Users in thick gloves read a vial's place through this cover, then lift it off with no more than 5 N. It closes a freezer box, 133 mm square within 1 mm.

Take the seat as datum, z up, y to the rear. The seat is a ledge out to 132.8 mm square. Inside it a deck rises 4 mm, 129.4 mm square at its foot and narrowing 1° a side. Its two rear corners are cut at 45° with 4 mm legs. The cover must close in that one orientation only.

Below stand 81 vials, 9 x 9 at 14.2 mm pitch, with 13 mm caps reaching z 19.5. The rack leaves 26 mm above the seat.

Other boxes stack on top, 34 N in all, and must not slide off. Their eight feet are 1 mm high, on a 120.6 mm square: one at each corner and one, 12 mm long, at the middle of each side.

It sees −196 to 121 °C and autoclaving. Nothing can be printed on it. Make 100,000 a year.

Reading through the cover calls for a clear resin, and the cold and the autoclave leave polycarbonate. It is moulded in two polished halves, without undercuts.

The shape is an inverted tray, 23 mm high with 1.5 mm walls, which leaves 2 mm over the caps. The skirt slips over the deck with 0.3 mm of play a side and rests by its weight. At about 52 g it lifts with 0.5 N, and frost has no latch to lock. It will fall off an overturned box.

Two rear corners are cut 5 mm at 45°. Turned wrongly, one lands on a square deck corner and the lid stands high.

Sixteen ridges, 0.15 mm high, mark the 81 cells without printing. Four ribs, 0.8 mm high, stop the middle feet of the box above after about 0.7 mm. Each foot brings 4.3 N about 5 mm from the skirt: 4.8 MPa in the ceiling, which is low.

The model, in build123d:

```python
"""Lid."""

from build123d import *

WIDTH = 133  # cryobox footprint, for a freezer rack's bay of 135 to 140
CORNER_R = 2.5
WALL = 1.5
DRAFT = 1
LEAD_IN = 0.5
EDGE_R = 0.8  # the lid's upper outer edge
ROWS, PITCH = 9, 14.2  # cryovial hole: 9 x 9 at 14.2
ROOT_R = 0.5  # inside corners
LID_H = 23
KEY = 5  # rear chamfers: the lid seats one way only
RIB_L, RIB_W, RIB_H, RIB_AT, RIB_DRAFT = 41, 2.4, 0.8, 62, 10  # stacking ribs
LINE_W, LINE_H, LINE_L, LINE_DRAFT = 0.6, 0.15, 130, 30  # grid that the places are read by, as ridges
GATE_RING_D, GATE_WELL_D, GATE_RING_H = 10, 6.5, 0.3  # round the gate mark
ON_FACE = (Align.CENTER, Align.CENTER, Align.MIN)


def up(z):
    return Plane.XY.offset(z)


def keyed_outline(inset):
    """The lid's outline, chamfered at the rear, set in by so much all round."""
    with BuildSketch() as outline:
        Rectangle(WIDTH, WIDTH)
        chamfer(outline.vertices().group_by(Axis.Y)[-1], KEY)
        fillet(outline.vertices(), CORNER_R)
        if inset:
            offset(amount=-inset)
    return outline.sketch


with BuildPart() as lid:
    # Tray
    with BuildSketch():
        add(keyed_outline(0))
    extrude(amount=LID_H, taper=DRAFT)
    fillet(lid.edges().group_by(Axis.Z)[-1], EDGE_R)
    with BuildSketch():
        add(keyed_outline(WALL))
    extrude(amount=LID_H - WALL, taper=DRAFT, mode=Mode.SUBTRACT)
    fillet(lid.edges(Select.LAST).group_by(Axis.Z)[-1], ROOT_R)
    mouth = lid.faces().sort_by(Axis.Z)[0].inner_wires()[0]
    chamfer(mouth.edges(), LEAD_IN)
    # Grid of 81 cells
    with BuildPart(mode=Mode.PRIVATE) as line:
        with BuildSketch(up(LID_H)):
            Rectangle(LINE_W, LINE_L)
        extrude(amount=LINE_H, taper=LINE_DRAFT)
    with PolarLocations(0, 2, angular_range=180), GridLocations(PITCH, 0, ROWS - 1, 1):
        add(line.part)
    # Stacking ribs
    with BuildSketch(up(LID_H)):
        with PolarLocations(RIB_AT, 4):
            SlotOverall(RIB_L, RIB_W, rotation=90)
    extrude(amount=RIB_H, taper=RIB_DRAFT)
    # Ring round the gate mark
    with Locations((0, 0, LID_H)):
        Cone(GATE_RING_D / 2, GATE_RING_D / 2 - GATE_RING_H, GATE_RING_H, align=ON_FACE)
        Cone(GATE_WELL_D / 2 - GATE_RING_H, GATE_WELL_D / 2, GATE_RING_H, align=ON_FACE, mode=Mode.SUBTRACT)

result = lid.part
```
